A spraying drone of 17 kg stands on two skids. This is the left one; it joins a front and a rear leg socket under the body.

Datum: x outboard from the aircraft's centre line, y rearward from its middle, z up from the ground, in mm.

- Front socket: bore 18.1, bottom at (92, -156, 235). It leans 42° from upright and points 56° forward of outboard.
- Rear socket: bore 18.1, bottom at (103, 148, 236). It leans 47° and points 60° rearward of outboard.
- One M3 cross bolt in each socket, 24 mm from its bottom, level and square to the leg.
- Two foam sleeves, 32 mm outside and 180 mm long, carry the skid on the ground. They need straight lengths.
- Load: 250 N in a 3 g landing, about 120 mm outboard of where the legs meet the body, shared by both.
- Wet, with spray chemicals.
- 1,000 a year.

One tube can be both legs and the skid, so there is no joint near the ground. The sockets' axes, run down to the foam's centre 16 mm above the ground, fix the two corners.

The sockets set 18 mm outside; I choose a 1.5 mm wall. Each leg sees 250 N × 120 mm / 2 = 15 N m, and the section modulus is 296 mm³, so bending gives 51 MPa, or 68 MPa across the bolt holes, where 219 mm³ remains. That is modest for 6063-T6.

Both bends have a radius of 45 mm, 2.5 diameters. The tube is bent in temper T4 and aged to T6 afterwards; annealed tube would stay soft. The bends leave about 490 mm straight between them, enough for two sleeves of 180 mm with a gap. The 3.4 mm bolt holes are drilled after bending, so that they line up with the sockets. Anodising protects the tube from the chemicals.

The part in build123d (millimetres):

```python
"""Left landing loop."""

from math import cos, radians, sin, tan
from build123d import *

FLOOR = 247
LEG_D = 18
LEG_WALL = 1.5
LEG_BEND = 45
FOAM_D = 32
FRONT_FOOT, REAR_FOOT = (202, -320, FOAM_D / 2), (221, 352, FOAM_D / 2)  # where the tube's lines meet
FRONT_LEG, REAR_LEG = (42, -56), (47, 60)  # lean from upright, heading
LEG_SEAT = 16
LEG_BOLT = 40
CUT = Mode.SUBTRACT


def spot(place, *point):
    return [round(v, 9) for v in (place * Pos(*point)).position]


def leg_top(side, foot, leg):
    """Where a leg meets the body's underside; x points toward its foot."""
    run, way = (FLOOR - foot[2]) * tan(radians(leg[0])), radians(leg[1])
    return Pos(side * (foot[0] - run * cos(way)), foot[1] - run * sin(way), FLOOR) * Rot(0, 0, 90 - side * (90 - leg[1]))


def leg_axis(lean):
    """In a leg socket: z runs down the leg."""
    return Rot(0, 180 - lean, 0)


def loop_corners(side):
    front, rear = (spot(leg_top(side, foot, leg) * leg_axis(leg[0]), 0, 0, LEG_SEAT) for foot, leg in ((FRONT_FOOT, FRONT_LEG), (REAR_FOOT, REAR_LEG)))
    return [Vector(p) for p in (front, *[(side * x, y, z) for x, y, z in (FRONT_FOOT, REAR_FOOT)], rear)]


def leg_bolts(side):
    return [leg_top(side, foot, leg) * leg_axis(leg[0]) * Pos(0, 0, LEG_BOLT) * Rot(90, 0, 0) for foot, leg in ((FRONT_FOOT, FRONT_LEG), (REAR_FOOT, REAR_LEG))]


def swept_tube(path, d, hole):
    with BuildSketch(Plane(path @ 0, z_dir=path % 0)) as section:
        Circle(d / 2)
        Circle(hole / 2, mode=CUT)
    sweep(section.sketch, path)


side = 1

with BuildPart() as loop:
    with BuildLine() as line:
        FilletPolyline(*loop_corners(side), radius=LEG_BEND)
    swept_tube(line.wire(), LEG_D, LEG_D - 2 * LEG_WALL)
    with Locations(*leg_bolts(side)):
        Cylinder(1.7, 2 * LEG_D, mode=CUT)

result = loop.part
```
